A robot's eyes should show as glowing blue rings round dark centres. The lamps sit on a round board deep in the head, and this part brings their light to the face.

Its socket is 57.2 mm in diameter and 9 deep, measured from the face at the eye's middle. The face curves away from there, so the socket's wall is only about 4 mm high at the top. Below that it narrows to 53, and the board's surface lies another 9.4 mm down. A dark lens, 48 mm in diameter, fills the middle. It is 3 mm thick at the edge and domed by 1.5, and the dome's top should stand no more than 1 mm proud of the face. The part has to carry that lens.

Nothing loads it except a cleaning cloth. Each head has two, which makes 200 a year.

The part is a light guide, so it must be clear and have smooth faces. I turn it from acrylic and polish it; at 200 a year that costs less than a mould with optical surfaces.

It is 57 mm across and 9 long. It rests on the step where the socket narrows, about 2 mm wide, and finishes level with the face at the eye's middle. Its front is flat and the face is curved, so its rim stands about 5 mm proud at the top and 1 mm at the bottom. The rest of its back is open to the lamps.

The front has a seat for the lens, 48.2 mm across and 4 deep. The lens's edge then lies 1 mm below the ring's front, and its dome stands 0.5 mm above the face at the eye's middle. What remains visible from the front is a glowing band 4.4 mm wide; from above, the side that stands proud shows too. Under the lens a 4 mm ledge carries it and gives the adhesive a place. The middle is bored out to 40.2 mm.

CAD program (build123d, mm):

```python
"""Eye ring."""

import math
from functools import cache
from build123d import *

GLUE = 0.1
EYE_D = 57
EYE_LENS = 48
EYE_RING_L = 9


def chamfered(profile, lead_in):
    """A half section (radius, z), drawn anticlockwise, with its outside corners chamfered."""
    points = []
    for a, b, c in zip(profile[-1:] + profile, profile, profile[1:] + profile[:1]):
        back, on = Vector(a) - Vector(b), Vector(c) - Vector(b)
        broken = lead_in and b[0] > 0 and on.cross(back).Z > 0 and abs(back.get_angle(on) - 90) < 1 and min(back.length, on.length) >= 2.4 * lead_in
        points += [tuple(Vector(b) + v.normalized() * lead_in)[:2] for v in (back, on)] if broken else [b]
    return points


def turned(profile, lead_in=0.5, roots=()):
    """roots: inside corners that are rounded, as (radius, corners)."""
    with BuildSketch(Plane.XZ) as half:
        Polygon(*chamfered(profile, lead_in), align=None)
        for r, spots in roots:
            fillet([v for v in half.vertices() if any(math.dist((v.X, v.Y), p) < 0.01 for p in spots)], r)
    revolve(half.sketch, Axis.Z)


@cache
def make_eye_ring():
    """A light guide over the eye board's lamps."""
    with BuildPart() as guide:
        r = EYE_LENS / 2 + GLUE
        turned([(r - 4, -EYE_RING_L), (EYE_D / 2, -EYE_RING_L), (EYE_D / 2, 0), (r, 0), (r, -4), (r - 4, -4)], 0.3)
    return guide.part


result = make_eye_ring()
```
